A 4 mm cable leaves a spring reel on a robot's floor, turns upward and runs through the 7.8 mm bore of a rotor that spins round it at 100 rpm; this part must lead the cable and keep it off the rotor while 240 mm of it slides through under 5 N. With the floor and the rotor's axis as datum, the reel's mouth is a 6.1 mm socket, 8 mm deep, for a bonded joint, that begins 86 mm from the axis and lies 4 mm above the floor, and the rotor reaches from 16 mm to 102.8 mm above the floor. Some rain runs down here, and 50 are needed a year.

The liner has to stand still inside a turning bore, held at one end only, so it must be stiff and thin. Stainless tube of 6 × 0.5 mm does both and doesn't rust. Its 5 mm bore gives the cable 0.5 mm all round.

It runs level from the bottom of the reel's socket, 1 mm above the floor, and bends up once at 16 mm radius. That is four times the cable's diameter. The bend ends 20 mm above the floor, so it is not quite straight where it enters the rotor: there about 0.3 mm of gap remains, and 0.9 mm higher up. The tube's 0.1 mm of play in the 8 mm deep socket would let it lean by 1.1 mm at the rotor's axis, and touch. So it must be bonded in a jig that holds its upright leg on that axis until the adhesive has set.

The top stands 2 mm above the rotor, so the cable never meets a turning edge. Both mouths are deburred, because the cable slides over them at every lift. The cable must be threaded before its plug is fitted.

The model, in build123d:

```python
"""Cable liner."""

import math
from functools import cache
from build123d import *

HULL_Z = 67.7
PAN_T = 2.5
FLOOR = HULL_Z + PAN_T
REEL_MOUTH = (86, 4)
REEL_SOCKET = 8
LINER_D, LINER_WALL, LINER_BEND, LINER_TOP = 6, 0.5, 16, 175


def filleted(points, radii):
    """The edges of an open polyline whose inner corners have these radii."""
    points, edges = [Vector(p) for p in points], []
    here = points[0]
    for a, b, c, r in zip(points, points[1:], points[2:], radii):
        u, v = (a - b).normalized(), (c - b).normalized()
        half = math.radians(u.get_angle(v)) / 2
        start, end = b + u * (r / math.tan(half)), b + v * (r / math.tan(half))
        edges += [Edge.make_line(here, start), Edge.make_three_point_arc(start, b + (u + v).normalized() * (r / math.sin(half) - r), end)]
        here = end
    return [*edges, Edge.make_line(here, points[-1])]


def tube(points, radius, d, wall=0):
    """A tube or rod bent through these corners."""
    path = Wire(filleted(points, [radius] * len(points)))
    with BuildPart() as bent:
        with BuildSketch(Plane(path @ 0, z_dir=path % 0)):
            Circle(d / 2)
            if wall:
                Circle(d / 2 - wall, mode=Mode.SUBTRACT)
        sweep(path=path)
    return bent.part


LINER_LINE = [(REEL_MOUTH[0] + REEL_SOCKET, 0, REEL_MOUTH[1]), (0, 0, REEL_MOUTH[1]), (0, 0, LINER_TOP - FLOOR)]


@cache
def make_cable_liner():
    """Leads the head's cable from its reel up through the rotor, which turns round it without touching."""
    return tube(LINER_LINE, LINER_BEND, LINER_D, LINER_WALL)


result = make_cable_liner()
```
